Counterweight slabs hang in a stack on each side of a lifting machine. This one serves both as the innermost and as the outermost slab. It should be as heavy as its surroundings allow.

Datum: the rear of two M16 studs; the other is 460 mm ahead, level with it. The box round the stack has its rear wall 96 mm behind and its lid 56 above. Its front slopes from 510 ahead at the lid to 630 ahead at 160 below. Its underside is 87 below as far as 300 ahead, then slopes to 160 below at 365 ahead.

Innermost, it must clear four bolt ends with 37 mm washers, standing out 24 mm, at 183 and 387 ahead, 39 below and 24 above. Outermost, it must clear panel fittings 18 mm deep, within 185 to 385 ahead, 19 below to 37 above.

It also holds the covers' M6 screws: from the side at (-75, -55) and (480, -59), and from the rear at 59 below and 38 above. 600 a year.

Ballast wants cheap density, so this is mild steel plate, cut to profile and then drilled and tapped. Plate 25.4 mm thick just covers the 24 mm bolt ends, so the next slab can lie flat against it.

The outline follows the box 2 to 13 mm inside, except at the rear, where the edge touches the wall so that the cover's screws pull up solid. One window of 244 × 104 mm clears both the four washers and the panel fittings, so the same part fits either end of the stack. The slab hangs 1 mm low, as its 18 mm holes rest on 16 mm studs, so the window's top edge comes to 44 above the datum. The upper washers reach 42.5, which leaves 1.5 mm there; a window 102 mm high, with its top edge 2 mm lower, would foul them by 0.5 mm. The 18 mm stud holes let it slide on easily.

The net face is about 79,600 mm², so it weighs 79,600 × 25.4 × 7.85e-6 = 16 kg, which one person can hang. The M6 holes in the rear edge lie in mid-thickness and are 18 mm deep.

CAD program (build123d, mm):

```python
"""Ballast frame."""

from functools import cache
from math import atan2, cos, degrees, hypot, radians, sin, tan
from build123d import *

T2 = 1.9
T25 = 25.4
DECK_REAR = -215
BALLAST_BOLTS = [(-115, 727), (345, 727)]
CHEEK_SCREWS = [(-190, 672), (365, 668)]
DECK_SCREW_ZS = (668, 765)


def polar(r, angle, about=(0, 0)):
    return (about[0] + r * cos(radians(angle)), about[1] + r * sin(radians(angle)))


def heading(a, b):
    return degrees(atan2(b[1] - a[1], b[0] - a[0]))


def span(a, b):
    return hypot(b[0] - a[0], b[1] - a[1])


def closed(bends):
    """The face inside corners given as (way in, middle, way out), joined by straight lines."""
    edges = []
    for (a, middle, b), (following, _, _) in zip(bends, bends[1:] + bends[:1]):
        if span(a, b) > 1e-6:
            edges.append(Edge.make_three_point_arc(a, middle, b))
        if span(b, following) > 1e-6:
            edges.append(Edge.make_line(b, following))
    face = Face(Wire(edges))
    return face if face.normal_at().Z > 0 else -face


def outline(*corners):
    """A face through corners (x, y) or (x, y, fillet radius)."""
    bends = []
    for k, corner in enumerate(corners):
        at, r = corner[:2], corner[2] if len(corner) > 2 else 0
        back, on = heading(at, corners[k - 1]), heading(at, corners[(k + 1) % len(corners)])
        half = ((on - back + 180) % 360 - 180) / 2
        leg, gap = r / tan(radians(abs(half))), r / sin(radians(abs(half))) - r
        bends.append((polar(leg, back, at), polar(gap, back + half, at), polar(leg, on, at)))
    return closed(bends)


def rect(x0, x1, y0, y1, r=0):
    return outline((x0, y0, r), (x1, y0, r), (x1, y1, r), (x0, y1, r))


def holes(d, *spots, on=Plane.XY, depth=None):
    with Locations(*[on.location * Pos(*spot) for spot in spots]):
        Hole(d / 2, depth)


def window(face, on=Plane.XY, depth=60):
    extrude(on * face, depth, both=True, mode=Mode.SUBTRACT)


def ballast_outline():
    rear = DECK_REAR + 2 + T2
    return outline((rear, 645, 6), (195, 645, 10), (262, 572, 10), (505, 572, 8), (388, 781, 6), (rear, 781, 6))


@cache
def make_ballast_frame():
    """The window clears the bolt ends and the panel fittings, with the slab hanging 1 mm low on its studs. x points ahead and y up; the datum, the rear stud, is at (-115, 727)."""
    with BuildPart() as part:
        extrude(ballast_outline(), T25)
        window(rect(48, 292, 668, 772, 15))
        holes(18, *BALLAST_BOLTS)
        holes(6, *CHEEK_SCREWS)
        holes(6, *[(z, T25 / 2) for z in DECK_SCREW_ZS], on=Plane.YZ.offset(DECK_REAR + 2 + T2), depth=18)
    return part.part


result = make_ballast_frame()
```
